The worm shaft of our rotary table runs in a sleeve that also has to adjust the gear mesh. Please design the sleeve. All lengths are from the outer face of the housing's boss.

Inwards: the boss has an 18 H7 bore. The shaft's 9.98 mm journal runs in your part, and its 16 mm thrust shoulder sits 37 mm in. Two M5 set screws enter the boss at right angles, 7 mm in, and a 3 mm oil hole meets the bore 16.5 mm in.

Outwards: a 16 mm thrust washer bears 8.5 mm out, followed by a 36 mm dial that needs a fixed mark to read against.

The user must be able to shift the worm 0.3 mm towards or away from its wheel and lock it there. Thrust is 410 N either way, at hand speed. Quantity 1,500 a year.

An eccentric gives the adjustment without another slide. The shank, 17.98 mm in diameter, is turned 0.3 mm off the axis of bore and collar, so turning the sleeve in the boss moves the shaft by up to 0.3 mm each way.

I make it from cast iron bar, because iron runs well against a hard steel journal with a little oil and needs no bush. It is turned, reamed to 10 mm and blackened.

The collar is 36 mm across to match the dial and 8.5 mm thick. It is the grip for adjusting and carries the engraved mark. Besides an undercut at the collar, the shank has two grooves 0.5 mm deep. One, 5 mm wide, takes the set screws, so the burrs they raise don't jam the sleeve in its bore. The other lets oil run round to a 2.5 mm cross hole at any setting. The thinnest wall, under a groove, is 3.2 mm.

The model, in build123d:

```python
"""Worm sleeve: z runs outwards along the bore's axis, and the boss's outer face is at z = 58."""

from math import radians, tan
from build123d import *

SLIP = 0.02
EDGE = 0.5  # chamfer of turned edges
TICK_DEPTH, TICK_ANGLE = 0.15, 60
NECK_W, NECK_DEPTH = 5, 0.5  # width of the set screws' groove; depth of both grooves and the undercut
UNDERCUT_W = 2
BOSS_FACE = 58
SLEEVE_SCREW_AT = 51
INDEX_L = 5
SHOULDER_TO = 21
SHAFT_D = 10
END_PLAY = 0.01
SLEEVE_D, SLEEVE_FROM = 18, SHOULDER_TO + END_PLAY
ECCENTRIC = 0.3  # of the sleeve's shank: turning the collar sets the mesh and takes up wear
COLLAR_D, COLLAR_TO = 36, 66.5
OIL_D = 3
OIL_AT, OIL_CROSS = 41.5, 2.5  # place of the oil groove and its cross hole; diameter of that hole
CUT = Mode.SUBTRACT


def tick(length):
    """An engraved vee along +z, in a face that looks along +x."""
    half = 2 * TICK_DEPTH * tan(radians(TICK_ANGLE / 2))
    with BuildPart() as vee:
        with BuildSketch():
            Polygon((-TICK_DEPTH, 0), (TICK_DEPTH, -half), (TICK_DEPTH, half), align=None)
        extrude(amount=length)
    return vee.part


def rod(d, start, end):
    return Solid.make_cylinder(d / 2, end - start, Plane.XY.offset(start))


def rims(part, *places):
    """The circular edges at these (diameter, z)."""
    circles = part.edges().filter_by(GeomType.CIRCLE)
    return [e for e in circles for d, z in places if abs(2 * e.radius - d) + abs(e.arc_center.Z - z) < 1e-3]


with BuildPart() as sleeve:
    with Locations((-ECCENTRIC, 0)):  # shank, grooved for the oil and the set screws, and undercut at the collar
        add(rod(SLEEVE_D - 2 * NECK_DEPTH, SLEEVE_FROM, BOSS_FACE))
        add([rod(SLEEVE_D - SLIP, *land) for land in ((SLEEVE_FROM, OIL_AT - OIL_D / 2), (OIL_AT + OIL_D / 2, SLEEVE_SCREW_AT - NECK_W / 2),
                                                      (SLEEVE_SCREW_AT + NECK_W / 2, BOSS_FACE - UNDERCUT_W))])
    add(rod(COLLAR_D, BOSS_FACE, COLLAR_TO))
    chamfer(rims(sleeve, (SLEEVE_D - SLIP, SLEEVE_FROM), (COLLAR_D, BOSS_FACE)), EDGE)
    add([rod(SHAFT_D, SLEEVE_FROM, COLLAR_TO), Pos(0, 0, OIL_AT) * Rot(0, 90, 0) * rod(OIL_CROSS, 0, SLEEVE_D)], mode=CUT)
    add(Pos(COLLAR_D / 2, 0, COLLAR_TO - INDEX_L) * tick(INDEX_L), mode=CUT)  # index of the dial

result = sleeve.part
```
